A standing driver needs a control panel over a 408 × 88 mm opening in a 5 mm polyethylene hood. It carries a touch display, whose case behind the panel is 122 × 78 mm under a 150 × 96 mm front, with four M3 threads on 138 × 76 mm. The display's middle is 130 mm left of the opening's centre. It also carries five standard 22 mm control units: stop button, key switch, direction switch, horn and sounder. The largest head is 40 mm across, and the nuts behind measure 30 mm over their corners. The hood has four flush M6 rivet nuts, on 428 × 96 mm about the opening's centre. The stop button must be easy to find at the right-hand end, and may be struck with 200 N. Hands, cleaning sprays and 300 machines a year complete the picture.

Everything here sits in a flat face, so a laser-cut sheet is enough and control layouts can change without a tool. The plate is 3 mm aluminium 5052, 452 × 120 mm, powder coated against sprays. It overlaps the opening by 22 mm at the ends and 16 mm along the sides. Four M6 screws in that border hold it to the hood.

A 200 N blow on the stop button spans the 88 mm opening: 200 × 88 / 4 = 4.4 N m. On an 88 mm wide strip less the button's hole, that is about 45 MPa.

The controls use 22.3 mm holes. The stop button is 165 mm right of centre, with 20 mm of free space between its head and the key switch. The other three are 43 mm apart, so their nuts clear each other by 13 mm. The display's cut-out is 124 × 80 mm, 1 mm larger than its case all round.

The part in CadQuery (millimetres):

```python
"""Dash plate. The origin is the opening's centre, on the hood's face; x points to the driver's left, y towards the driver and z out of the hood."""

import cadquery as cq

CLEAR = {3: 3.4, 4: 4.5, 5: 5.5, 6: 6.6, 8: 9, 10: 11}
SIDES = (1, -1)

DISPLAY_AT = (130, 0)
DASH_T = 3
CONTROLS = {"Key switch": (-110, 0), "Stop button": (-165, 0), "Direction switch": (-60, 22), "Horn button": (-17, 22), "Sounder": (26, 22)}
DASH_SCREWS = [(a * 214, b * 48) for a in SIDES for b in SIDES]
DISPLAY_SCREWS = [(DISPLAY_AT[0] + a * 69, DISPLAY_AT[1] + b * 38) for a in SIDES for b in SIDES]

display_opening = (
    cq.Workplane("XY")
    .center(*DISPLAY_AT)
    .rect(124, 80)
    .extrude(DASH_T)
    .edges("|Z")
    .fillet(4)
)

result = (
    cq.Workplane("XY")
    .rect(452, 120)
    .extrude(DASH_T)
    .edges("|Z")
    .fillet(10)
    .cut(display_opening)
    .faces(">Z")
    .workplane(origin=(0, 0, DASH_T))
    .pushPoints(list(CONTROLS.values()))
    .hole(2 * 11.15)      # the 22.3 mm hole of IEC 60947-5-1
    .pushPoints(DASH_SCREWS)
    .hole(CLEAR[6])
    .pushPoints(DISPLAY_SCREWS)
    .hole(CLEAR[3])
)
```
